The middle layer of a toy car's driven wheel carries the rubber tyre and takes the axle's torque, 0.11 N m at most. On each side lies a toothed ring, 41 mm in outer radius and 26.2 mm in bore radius. Three keys, 3 mm thick, run through all three layers at 120 degrees, from radius 28.5 to 34 mm. The tyre is a band 3 mm wide and 1.5 mm thick when fitted, and must run at a radius of 42 mm. The axle is a cross of two 3 mm strips, 11 mm wide: the plain one is to be gripped, while the other, in line with the first key, is 11.6 mm over its barbs and must pass through. An 18 mm cap bears on the hub. Two wheels a car make 2,000 a year, and the wheel should look light and open.

The band is 3 mm wide, so the layer is 3 mm plywood, laser-cut. Its radius follows from the tyre: 42 - 1.5 = 40.5 mm. That is 0.5 mm below the rings' teeth, which hold the band at both sides.

The hub's hole is 10.92 mm long on the plain strip, which it grips, and 11.8 mm on the barbed one, which slides through. Three key slots, each 0.08 mm short, lie in line with spokes.

Six windows open the disc from radius 10.7 out to the rings' bore at 26.2 mm, so their outer edges are flush with the rings. The hub left inside them backs the whole 18 mm cap. The spokes are 7.2 mm wide at their narrowest. At full torque each takes at most 0.11 / 6 = 18 N mm, and on 3 x 7.2² / 6 = 26 mm³ that is 0.7 MPa.

The part in OpenSCAD (millimetres):

```openscad
// Spoke disc.

$fn = 192;

T = 3;  // sheets sanded to +-0.1; slots are cut to the thickness measured on each batch
GRIP = 0.08;  // a mortise is this much shorter than its tab
BARB = 0.3;
RING_BORE_R = 26.2;
TYRE_R = 42;
BAND_T = 1.5;  // the rear bands stand proud and drive
SPOKES = 6;
SPOKE_WINDOW = [[4, 0], [30, -9.5], [30, 9.5]];
SPOKE_WINDOW_R = 3.5;  // rounds the corner nearest the axle
KEYS = 3;
KEY_SHANK = [28.5, 34];
AXLE_W = 11;

eps = 0.01;

// It grips the blade, which lies along y, and passes the fork's barbs.
module axle_hole() {
    square([T, AXLE_W - GRIP], center = true);
    square([AXLE_W + 2 * BARB + 0.2, T], center = true);
}

module key_slots() {
    for (i = [0 : KEYS - 1])
        rotate(i * 360 / KEYS)
            translate([(KEY_SHANK[0] + KEY_SHANK[1]) / 2, 0])
                square([KEY_SHANK[1] - KEY_SHANK[0] - GRIP, T], center = true);
}

module opening() {
    tip = SPOKE_WINDOW[0];
    far = SPOKE_WINDOW[2];
    half = atan2(far[1] - tip[1], far[0] - tip[0]);
    intersection() {
        hull() {
            translate([tip[0] + SPOKE_WINDOW_R / sin(half), tip[1]])
                circle(SPOKE_WINDOW_R);
            polygon([
                SPOKE_WINDOW[1],
                SPOKE_WINDOW[2],
                [far[0] - eps, 0]
            ]);
        }
        circle(RING_BORE_R);
    }
}

band_r = TYRE_R;

linear_extrude(T)
    difference() {
        circle(band_r - BAND_T);
        for (i = [0 : SPOKES - 1])
            rotate((i + 0.5) * 360 / SPOKES)
                opening();
        axle_hole();
        key_slots();
    }
```
